Under each round handle cover of an entrance door sits a base that carries the turning hub and holds the cover without visible screws; 12,000 a year. Heights count from the door's face, which has an 18 mm hole: the hub's 16 mm spigot reaches down to 2 mm and its flange lies at 8 mm, and a lug on it sweeps 35 degrees either way at radii of 14.5 to 18.5 mm, down to 3.3 mm. A return spring, 21.6 mm inside, lies round the spigot with its legs 4 mm apart, ending 22 mm out, and needs a fixed lug between them. The cover has a 52 mm bore with a groove 53.2 mm in diameter, 1 to 3 mm up. Two 6 mm fixing sleeves stand 19 mm to each side of the legs' centreline, level with the axis, an 8 mm square spindle passes through, and a 16 mm long cross pin on some spindles must not. A hard pull on a lever can press the flange down with 3,000 N.

A bearing, a spring anchor and a snap fit in one piece suggest acetal, injection-moulded: it slides well on metal and bends without cracking.

- **Bearing.** A bush rises to 8 mm, with a 16.2 mm bore and 19.6 mm outside, inside the spring. Its top ring of 87 mm² takes 3,000 N at 35 MPa.
- **Plate.** It is 3 mm thick and 51.6 mm across. Under the bush, 1.5 mm of floor remains with a 12 mm hole, which passes the spindle but not the cross pin.
- **Snap.** Two barbs stand 0.5 mm past the cover's bore. Each is on a rim span 1.2 mm thick, freed by a slot over 90 degrees, and strains about 2% as the cover goes on, for it is an arch held at both ends, several times stiffer than a straight strip. Acetal bears about 6% once and over 3% repeatedly. Their 45 degree catch lets a prised cover go.
- **Spring lug.** It is 4 mm wide, at radii of 19 to 22 mm, just outside the hub's lug.

The mould parts at the barbs' crest, so they need no slides.

CAD program (CadQuery, mm):

```python
"""Rose base."""

import math

import cadquery as cq

BASE_D, BASE_T, SPIGOT, BUSH_H = 52, 3, 16, 8
BARB, BARB_Z, SNAP_T, SNAP_SPAN = 0.5, 1, 1.2, 90  # a cover snaps over two barbs on springy spans of its base
CREST_Z = BARB_Z + BARB
ROSE_SCREWS = ((-19, 0), (19, 0))
LUG_W = 4
LEG_END = 22
SLEEVE_D = 6


def base_plate(seat):
    """Lies in a cover whose seat is round. The barbs' 45 degree catch lets a prised cover go."""
    r = seat / 2 - 0.2
    outer = r - SNAP_T
    inner = outer - 1.5
    s = math.sin(math.radians(SNAP_SPAN / 2))
    c = math.cos(math.radians(SNAP_SPAN / 2))
    slot = (
        cq.Workplane("XY")
        .moveTo(-outer * s, outer * c)
        .threePointArc((0, outer), (outer * s, outer * c))
        .tangentArcPoint((inner * s, inner * c), relative=False)
        .threePointArc((0, inner), (-inner * s, inner * c))
        .tangentArcPoint((-outer * s, outer * c), relative=False)
        .close()
        .extrude(BASE_T)
    )
    barb = (
        cq.Workplane("XZ")
        .polyline([(r - 0.2, BARB_Z - 0.4), (seat / 2 + BARB, CREST_Z), (r - 0.2, BASE_T)])
        .close()
        .revolve(12, (0, 0, 0), (0, 1, 0))
    )
    plate = cq.Workplane("XY").circle(r).extrude(BASE_T)
    for side in (-1, 1):
        plate = plate.cut(slot.rotate((0, 0, 0), (0, 0, 1), side * 90 - 90))
        plate = plate.union(barb.rotate((0, 0, 0), (0, 0, 1), side * 90 - 6))
    return plate


# the bush in which the hub turns
bush = (
    cq.Workplane("XY", origin=(0, 0, BASE_T))
    .circle(SPIGOT / 2 + 1.8)
    .extrude(BUSH_H - BASE_T, taper=1)
)

# the lug that the return spring straddles
lug = (
    cq.Workplane("XY", origin=(0, LEG_END - 1.5, BASE_T))
    .placeSketch(cq.Sketch().rect(LUG_W, 3).vertices().fillet(0.5))
    .extrude(BUSH_H - BASE_T - 0.3, taper=0.6)
)

bore = (
    cq.Workplane("XY", origin=(0, 0, CREST_Z))
    .circle(SPIGOT / 2 + 0.1)
    .extrude(BUSH_H, taper=-0.6)
)

spindle_hole = cq.Workplane("XY").circle(6).extrude(BUSH_H)  # passes the spindle, but not the knob spindle's pin
screw_holes = cq.Workplane("XY").pushPoints(ROSE_SCREWS).circle(SLEEVE_D / 2 + 0.15).extrude(BUSH_H)

result = (
    base_plate(BASE_D)
    .union(bush)
    .union(lug)
    .cut(bore)
    .cut(spindle_hole)
    .cut(screw_holes)
)
```
